Job: carry the coarse foam of a pool robot's filter over its debris tub, and lift out by hand. Datum: robot centre, floor level; y is along the travel.

- The ASA tub has a ledge at z 65, in an oval recess of half axes 140.9 × 161.2 (fullness 2.1), cut flat at x ±131.2.
- Four 30 mm wheel sockets rise through at (0, ±138) and (±95, 0). Each stands on a wheel housing whose flat roof, at z 65, lies under the tray and shuts the gap round the socket.
- A pod passes through a hexagon: (±60, 60), (±60, -5), (±28.5, -55.5), corners R13. The tub's sleeve round it also ends under the tray, at z 65.
- Feet in the lid stop the tray's top at z 67.5.
- The foam, 6 mm thick, lies in a frame with half axes 134 × 152, flats at ±123.5, and notches of R23 (ends) and R24 (sides) round the sockets. The tray must centre this frame. Its windows start 14.5 mm from its rim and 9 from the hexagon.
- Inlets blow upward at (-49, -97.5) and (49, 97.5), 94 × 14 mm at their tops, z 42. Over each, a flap 97 mm long, hinged on the outboard side, stands open at about 55° and leans the stream inboard.

Suction lifts the tray with up to 72 N. No water may bypass the foam. 50,000 a year.

The tray is a flat grid, 2.5 mm thick, which fills the height between ledge and feet. I mould it in ABS, which shrinks and swells much as the ASA tub does, so 0.45 mm of play all round the rim is enough. The sockets get 0.8 mm.

The openings follow the frame's windows, divided by bars 4 and 5 mm wide. Above each inlet a bar 29.5 mm wide turns the stream back into the tub, so that it doesn't drive dirt straight into the foam. It covers 74 to 103.5 mm from the centre along y, because the stream, leant inboard by the flap, strikes the tray from about 92 (96 - 5.2 / tan 55°, on from the flap's tip) down to 74 (90.4 - 23 / tan 55°). A bar 12 mm wide straight above the inlet, from 91.5 to 103.5, would miss nearly all of it; that part catches the stream when the flap stands steeper. The extra width costs about 15% of the openings' area.

A bead 1.8 mm high runs round the outside and round the pod's opening. It presses into the 6 mm foam by 30% and shuts the way past its edges.

Four curved walls, 7 mm high, stand inboard of the sockets, in the frame's notches. They taper by 8° to lead the frame down and centre it within 0.8 mm. The hole for the pod also flares upward, to guide the pod as the top is lowered.

CAD program (build123d, mm):

```python
"""Filter tray. A grid that carries the foam; a bar above each inlet turns the stream into the tub. It shrinks and swells as the tub does."""

import math
from functools import cache
from build123d import *

WALL = 2.4
TONGUE_TOP = 69.5
FULL = 2.1  # fullness of the plan; 2 is an ellipse
SEAT = 65.0
TRAY_BED = ((SEAT, 140.9, 161.2, 131.2), (TONGUE_TOP + 1, 141.0, 161.3, 131.3))  # it leaves a ledge all round, which shuts the way past the tray
BAR_X, BAR_Y = (-105.0, 0.0), (-103.5, -74.0)  # the bar above the front inlet, from the rim to the middle; it reaches inboard as far as the flap leans the stream
END_Y, SIDE_X = 138.0, 95.0
SOCKETS = ((0, -END_Y), (0, END_Y), (-SIDE_X, 0), (SIDE_X, 0))
SOCKET_D = 30.0
TRAY_TOP = 67.5
MESH_Z = 73.5
FRAME_PLAN = (134.0, 152.0, 123.5)
FRAME_BORDER = 14.5
FOAM_BEAD, FOAM_SQUEEZE = ((3.8, 4.6), (5.2, 6.0)), 0.3  # a bead on the tray presses the foam against the frame all round; its edges from the frame's rim and from the pod
POD_BORDER = 9.0
TRAY_PLAY, SOCKET_PLAY, GUIDE_PLAY = 0.45, 0.8, 0.8
GUIDE_HALF, GUIDE_HIGH = 13.0, 7.0  # a guide on the tray stands in each notch of the frame
END_NOTCH, SIDE_NOTCH = (23.0, 22.5), (24.0, 18.0)  # radius round the socket, half width of the way out
NOTCHES = tuple(zip(SOCKETS, (END_NOTCH, END_NOTCH, SIDE_NOTCH, SIDE_NOTCH)))
POD_CORNERS = ((-60, 60), (-60, -5), (-28.5, -55.5), (28.5, -55.5), (60, -5), (60, 60))  # of the opening in the tub
POD_R = 13.0


def oval(z, a, b, n):
    """A closed curve at height z: an ellipse, or a fuller one."""
    turns = [math.radians(15 * k + 7.5) for k in range(24)]
    reach = [(abs(math.cos(t)) ** n + abs(math.sin(t)) ** n) ** (-1 / n) for t in turns]
    points = [(a * r * math.cos(t), b * r * math.sin(t), z) for t, r in zip(turns, reach)]
    return Wire([Edge.make_spline(points, periodic=True, parameters=list(range(25)))])


def prism(outline, z0, z1, draft=1.0):
    """A sketch in XY, stood from z0 to z1; it narrows on the way by the draft."""
    face = outline.faces()[0].moved(Location((0, 0, z0)))
    if face.normal_at().Z * (z1 - z0) < 0:
        face = -face
    return Solid.extrude_taper(face, (0, 0, z1 - z0), draft) if draft else Solid.extrude(face, (0, 0, z1 - z0))


def block(xs, ys, z0, z1, draft=0.0, r=0.0):
    with BuildSketch() as outline:
        with Locations((sum(xs) / 2, sum(ys) / 2)):
            size = abs(xs[1] - xs[0]), abs(ys[1] - ys[0])
            RectangleRounded(*size, r) if r else Rectangle(*size)
    return prism(outline.sketch, z0, z1, draft)


def post(at, d, z0, z1, draft=0.0):
    """A round post or hole, d across at z0; it narrows toward z1 by the draft."""
    plane = Plane((*at, z0), z_dir=(0, 0, math.copysign(1, z1 - z0)))
    high = abs(z1 - z0)
    return Solid.make_cone(d / 2, d / 2 - high * math.tan(math.radians(draft)), high, plane) if draft else Solid.make_cylinder(d / 2, high, plane)


def pod_outline(grow=0.0):
    """The six-sided opening in the tub, grown or shrunk."""
    with BuildSketch() as outline:
        Polygon(*POD_CORNERS, align=None)
        fillet(outline.vertices(), POD_R)
        if grow:
            offset(amount=grow)
    return outline.sketch


def filter_plan(inset, off_pod):
    """The filter's outline round the wheel sockets and the pod."""
    a, b, flat = FRAME_PLAN
    with BuildSketch() as plan:
        add(Face(oval(0, a - inset, b - inset, FULL)))
        Rectangle(2 * (flat - inset), 400, mode=Mode.INTERSECT)
        for at, (r, half) in NOTCHES:
            with Locations(Location(at, math.degrees(math.atan2(at[1], at[0])))):
                Circle(r + inset, mode=Mode.SUBTRACT)
                Rectangle(50, 2 * (half + inset), align=(Align.MIN, Align.CENTER), mode=Mode.SUBTRACT)
        add(pod_outline(off_pod), mode=Mode.SUBTRACT)
    return plan.sketch


@cache
def filter_windows():
    with BuildSketch() as windows:
        add(filter_plan(FRAME_BORDER, POD_BORDER))
        Rectangle(5, 400, mode=Mode.SUBTRACT)
    return [f for f in windows.faces() if f.area > 500]


def frame_guide(at, r):
    """A curved, tapered wall on the inboard side of a wheel socket."""
    top = TRAY_TOP + GUIDE_HIGH
    wall = post((0, 0), 2 * (r - GUIDE_PLAY), TRAY_TOP, top, 8) - post((0, 0), 2 * (r - GUIDE_PLAY - WALL + 0.15), top, TRAY_TOP, 1)
    return (wall & block((-30, 0), (-GUIDE_HALF, GUIDE_HALF), TRAY_TOP, top, 1)).moved(Location(at, math.degrees(math.atan2(at[1], at[0]))))


_, a, b, flat = TRAY_BED[0]
with BuildSketch() as holes:
    add(filter_windows())
    with Locations(*[(s * sum(BAR_X) / 2, s * sum(BAR_Y) / 2) for s in (-1, 1)]):
        Rectangle(BAR_X[1] - BAR_X[0], BAR_Y[1] - BAR_Y[0], mode=Mode.SUBTRACT)
    with GridLocations(166, 1, 2, 1):
        Rectangle(4, 400, mode=Mode.SUBTRACT)
    with GridLocations(90, 1, 2, 1):
        Rectangle(4, 400, mode=Mode.SUBTRACT)
with BuildPart() as tray:
    with BuildSketch(Plane.XY.offset(SEAT)):
        add(Face(oval(0, a - TRAY_PLAY, b - TRAY_PLAY, FULL)))
        Rectangle(2 * (flat - TRAY_PLAY), 400, mode=Mode.INTERSECT)
        with Locations(*SOCKETS):
            Circle(SOCKET_D / 2 + SOCKET_PLAY, mode=Mode.SUBTRACT)
        add([f for f in holes.faces() if f.area > 120], mode=Mode.SUBTRACT)
    extrude(amount=TRAY_TOP - SEAT)
    add(prism(pod_outline(2), TRAY_TOP, SEAT, 25), mode=Mode.SUBTRACT)
    outer, inner = (filter_plan(*edge) for edge in FOAM_BEAD)
    add(prism(outer, TRAY_TOP, TRAY_TOP + FOAM_SQUEEZE * (MESH_Z - TRAY_TOP), 0) - [prism(f, SEAT, MESH_Z, 0) for f in inner.faces()])
    add([frame_guide(at, r) for at, (r, _) in NOTCHES])

result = tray.part
```
